At the top front of a wheelchair's seat lift, one cross shaft joins the frame that the lift raises, the lift's legs and the links that tilt the seat. Design that shaft.

Distances are from the chair's middle plane, the same on both sides. The frame's cheeks hold it in 16 mm holes: the inner from 102.4 to 108.8 mm, the outer from 162 to 168.35 mm. Tilt links turn on it at 110 to 119.5 mm and lift legs at 136.4 to 145.9 mm, all on dry plain bushes of 16 mm bore. They swing through up to 50 degrees, slowly, some dozens of times a day.

When a user stands on the footplates, each tilt link pushes with up to 10.5 kN and each leg with about 2 kN. The shaft must go in from one side after the frames are in place, and must not creep out. Outdoor damp; 300 a year.

A straight shaft of one diameter can be pushed in through all the plates at once. Bright bar of 15.875 mm fits the 16 mm holes and bushes as bought, with 0.125 mm of play, so nobody has to turn it. It is sawn to length, chamfered, tapped and zinc plated. Sharp sawn ends would scrape the lining of the four bushes on the way in, as there is only 0.06 mm of room all round: both ends have a chamfer of 1 mm.

Bending is worst at the tilt link. Its 10.5 kN acts 9.2 mm from the middle of the inner cheek, in a span of 59.6 mm to the outer one: 10,500 x 9.2 x 50.4 / 59.6 = 82 N m, or 208 MPa. C45 carries that and gives the bushes a firm surface.

The length is 336.7 mm, flush with the outer cheeks. Each end has an M6 thread, 14 mm deep, for a screw and a washer wider than the hole, which keep the shaft from creeping.

The model, in OpenSCAD:

```openscad
// Shoulder shaft.

$fn = 96;

T6 = 6.35;
PITCH = 1; // M6
SHAFT_D = 15.875;
LEAD_IN = 1; // chamfer, to spare the lining of the bushes
CAP_THREAD = 14;
OUTER_CHEEK_W = 162;
SHOULDER_HALF = OUTER_CHEEK_W + T6;
eps = 0.01;

// A blind tapped hole, up from the origin: the thread, and the tapping drill's hole and point beyond it.
module tapped(d, pitch, deep) {
    core = (d - pitch) / 2;
    drilled = deep + 4 * pitch;
    rotate_extrude()
        polygon([
            [0, -eps], [d / 2, -eps], [d / 2, deep], [core, deep],
            [core, drilled], [0, drilled + 0.6 * core]
        ]);
}

module bar(r, half) {
    rotate_extrude()
        polygon([
            [0, -half], [r - LEAD_IN, -half], [r, LEAD_IN - half],
            [r, half - LEAD_IN], [r - LEAD_IN, half], [0, half]
        ]);
}

difference() {
    bar(SHAFT_D / 2, SHOULDER_HALF);
    for (end = [0, 1])
        mirror([0, 0, end])
            translate([0, 0, -SHOULDER_HALF])
                tapped(6, PITCH, CAP_THREAD);
}
```
